Job: the hinge pin at the base of a prosthetic thumb. It carries a tongue 5.4 mm wide, with a 4.6 mm bore, in the middle of a fork 16.5 mm wide whose slot is 6 mm.

Measured from one face of the fork, the hole has a recess of 6.0 x 3.6 mm, 1.2 mm deep, then a 4.6 mm bore with flats 3.6 mm apart. Two ledges at 13.9 to 15.0 mm narrow its wide direction to 3.6 mm. Beyond them it is 6.0 x 3.6 mm again, to the far face.

The thumb's tendon turns upward behind this joint and so lifts the pin along the hole's wide direction, with 50 N in a hard pinch. The pin goes in by hand from one side, must stay in, and must come out for repair. It is used indoors. We need 20 a year.

What matters here is the direction of the 50 N. It acts across the wide side of the bore, the way a split pin's prongs spring, so one prong takes it in bending.

The pin is PLA, printed solid and lying flat, with the layers along the prongs. It is 16.5 mm long, 4.2 mm round and 3.2 mm across flats, with a 5.6 mm head that sits in the recess.

The prongs taper: 1.85 mm at the root, where the bending is greatest, and 1.35 mm at the tip, which still has to spring. Barbs hold 0.45 mm behind each ledge. For that travel the slit is 11.4 mm long, and the strain on snapping in is 1.5 x 1.85 x 0.45 / 10.2² = 1.2%. In a hard pinch the tongue lifts the lower prong, whose far end is free as long as the slit is open. With the 50 N at the tongue's middle, 2.9 mm from the root, I expect 50 x 2.9 / 1.22 = 119 MPa, an estimate still to be tested. The 1.22 mm³ is the prong's section modulus there, less than a rectangle's because its outside is round. Printed PLA bears about 50 MPa, so the pin is too weak by itself, and a hard pinch with the slit open may bend or break a prong.

So a second piece, also printed in PLA, fills the slit: a wedge 3 mm wide that tapers from 1.6 to 0.5 mm over 11 mm, with 2 mm more to grip, which stand out of the fork's far face. The slit is 1.5 mm wide at its mouth, so the wedge spreads each prong by 0.05 mm there and bears on both, even if it prints a little thin. The bore leaves them 0.2 mm a side for that. The wedge is printed in one with the pin, on a strip 1 mm long, 0.8 mm wide and 0.6 mm high behind the head. Before fitting it is snapped off, and what is left of the strip is pared flush with both. The wedge is pushed into the slit from the far face once the pin has snapped in, and a dab of silicone over its end keeps it there. For repair the silicone is cut away, and the wedge pulled out to free the barbs. Both prongs then span the 6 mm slot together, with 50 x 6 / 4 / 2 = 37.5 N mm each, or 37.5 / 1.03 = 36 MPa in the middle, where they are 1.7 mm thick and their section modulus is 1.03 mm³. This too is still to be tested. A thumb blocked harder than with 50 N may bend a prong.

The part in CadQuery (millimetres):

```python
"""Thumb pin, and the wedge that fills its slit."""

import math
import cadquery as cq

FIT = 0.2  # a side, round pins and slides
PIN_D, PIN_THICK, PIN_PRONG = 4.2, 3.2, 1.35
THUMB_PIN_ROOT = 1.85  # the thumb's tendon lifts its pin onto the upper prong, so the prongs thicken toward their root
HEAD_W, HEAD_LONG = 5.6, 1.2
NECK_LONG = 1.7  # the barbs pass the joint's bore freely, and snap over two flat ledges in the last wall
BARB_OVER, BARB_LONG, BARB_LAND = 0.15, 1.2, 0.55
THUMB_CATCH = 0.45
SPRINGS_BACK = 0.012  # the strain that PLA bears; it sets the prongs' length
THUMB_FORK_W = 16.5
WEDGE_W, WEDGE_LONG, WEDGE_GRIP = 3, 11, 2  # pushed into the slit once the pin has snapped in, so that both prongs bear the pinch
WEDGE_PRESS = 0.1  # so much thicker than the slit's mouth, to bear on both prongs
STRIP_W, STRIP_LONG, STRIP_H = 0.8, 1, 0.6  # it joins the wedge to the pin's head for printing, and is snapped off
length = THUMB_FORK_W
d = PIN_D
thick = PIN_THICK
prong = PIN_PRONG
catch = THUMB_CATCH
head_w = HEAD_W
head_long = HEAD_LONG
root = THUMB_PIN_ROOT

r, neck, seat = d / 2, d / 2 + BARB_OVER - catch - FIT, length - BARB_LONG
slit = BARB_LONG + math.sqrt(1.5 * root * catch / SPRINGS_BACK)
pin = (
    cq.Workplane("XY")
    .polyline([(0, head_long), (r, head_long), (r, seat), (r + BARB_OVER, seat), (r + BARB_OVER, seat + BARB_LAND), (neck, length), (0, length)])
    .close()
    .revolve(360, (0, 0), (0, 1))
    .intersect(cq.Workplane("XY").box(2 * d, 3 * length, thick))
    .union(cq.Workplane("XY").box(head_w, head_long, thick, centered=(True, False, True)))
)

end = length - slit + r - root
pin = (
    pin.cut(
        cq.Workplane("XY")
        .polyline([(r - root, end), (r - prong, length), (prong - r, length), (root - r, end)])
        .close()
        .extrude(thick, both=True)
    )
    .cut(cq.Workplane("XY").center(0, end).circle(r - root).extrude(thick, both=True))
    .cut(
        cq.Workplane("XY")
        .pushPoints([(side * (neck + 1), seat - NECK_LONG / 2) for side in (-1, 1)])
        .rect(2, NECK_LONG)
        .extrude(thick, both=True)
    )
)

# the wedge, behind the head on the bed, with its taper in plan
tip, mouth, grip = r - root, r - prong + WEDGE_PRESS / 2, -STRIP_LONG - WEDGE_GRIP
wedge = (
    cq.Workplane("XY")
    .workplane(offset=-thick / 2)
    .polyline([(tip, grip - WEDGE_LONG), (mouth, grip), (mouth, -STRIP_LONG), (-mouth, -STRIP_LONG), (-mouth, grip), (-tip, grip - WEDGE_LONG)])
    .close()
    .extrude(WEDGE_W)
)

# the strip runs on into head and wedge, so that all is one solid
strip = (
    cq.Workplane("XY")
    .box(STRIP_W, 2 * STRIP_LONG, STRIP_H, centered=(True, True, False))
    .translate((0, -STRIP_LONG / 2, -thick / 2))
)

result = pin.union(strip).union(wedge)
```
